A loose gear sits between two others in a gear train and needs a fixed pin to turn on.

The pin stands in an 8 mm hole through an aluminium plate that is 6.2 mm thick there. Measure from the plate's gear side. The gear must run from 0.5 to 8.5 mm to line up with its neighbours. It has a plain bush, 8 mm in bore and 8 mm long, and a 0.2 mm shim lies on its outer face. A cover leaves room up to 11.1 mm.

On the plate's other side a wheel turns only 0.8 mm away, so nothing may stand out there.

Both neighbours push the gear the same way: 978 N together when the drive jams, about 150 N in normal running at 233 rpm. The gears are greased for life. One pin per drive, 200 a year.

The bush needs a smooth journal, so the pin, of stainless 420, is turned and then ground.

The shank is 8.025 mm and is pressed into the plate until a collar stops it, which leaves its end flush on the wheel's side. The collar is 13 mm across and 0.5 mm thick, so it also sets the gear's height. Above it the journal is 7.97 mm, which gives the bush 0.03 mm of clearance. In a jam the bush carries 978 / (8 × 8) = 15 MPa.

The pin is held at one end only. The load acts 4.5 mm above the plate, and bends the shank at 978 × 4.5 / 50.7 = 87 MPa.

A circlip groove 7.6 mm across starts 0.15 mm beyond gear and shim. It is 0.9 mm wide for a circlip of 0.8 mm, so the gear has up to 0.25 mm of play. The pin ends 10.65 mm above the plate, under the cover.

The model, in CadQuery:

```python
"""Gear pin. Carries the middle gear; z = 0 is the plate's face on the wheel's side, and its gear side is at z = 6.2."""

import cadquery as cq

FRAME_W = 47.6
PLATE_T = 9.5
OUTER_Y = FRAME_W / 2
INNER_Y = OUTER_Y - PLATE_T
LEAD_IN = 0.3
GEAR_POCKET_DEPTH = 3.3
GEAR_FACE = 8
GEAR_Y = GEAR_POCKET_DEPTH - OUTER_Y - 0.5
GEAR_PLAY = 0.15  # between a gear and its circlip
CLIP_Y = GEAR_Y - GEAR_FACE - GEAR_PLAY
SHAFT_END = 2  # from CLIP_Y; the shim leaves 1.8 from the inner face of this pin's circlip
CLIP_8 = (7.6, 0.8, 0.9, 3.2, 1.5)
BUSH = (8, 10, 8)
SHIM = (8, 14, 0.2)  # DIN 988, between the middle gear and its circlip
PIN_CLIP_Y = CLIP_Y - SHIM[2]
PIN_D = 7.97
PIN_PRESS = 0.025
PIN_COLLAR_D = 13


def turned_section(steps):
    """Half section in the XZ plane, from (diameter, z) corners."""
    return cq.Workplane("XZ").polyline([(d / 2, z) for d, z in steps]).close()


def gear_pin_steps():
    groove_d, _, groove_w, _, _ = CLIP_8
    d, floor, face = BUSH[0] + PIN_PRESS, PLATE_T - GEAR_POCKET_DEPTH, -GEAR_Y - INNER_Y
    clip, end = -PIN_CLIP_Y - INNER_Y, -CLIP_Y - INNER_Y + SHAFT_END
    return [(0, 0), (d - 2 * LEAD_IN, 0), (d, 2 * LEAD_IN), (d, floor), (PIN_COLLAR_D, floor), (PIN_COLLAR_D, face), (PIN_D, face), (PIN_D, clip),
            (groove_d, clip), (groove_d, clip + groove_w), (PIN_D, clip + groove_w), (PIN_D, end - LEAD_IN), (PIN_D - 2 * LEAD_IN, end), (0, end)]


pin = turned_section(gear_pin_steps()).revolve(360, (0, 0, 0), (0, 1, 0))

result = pin
```
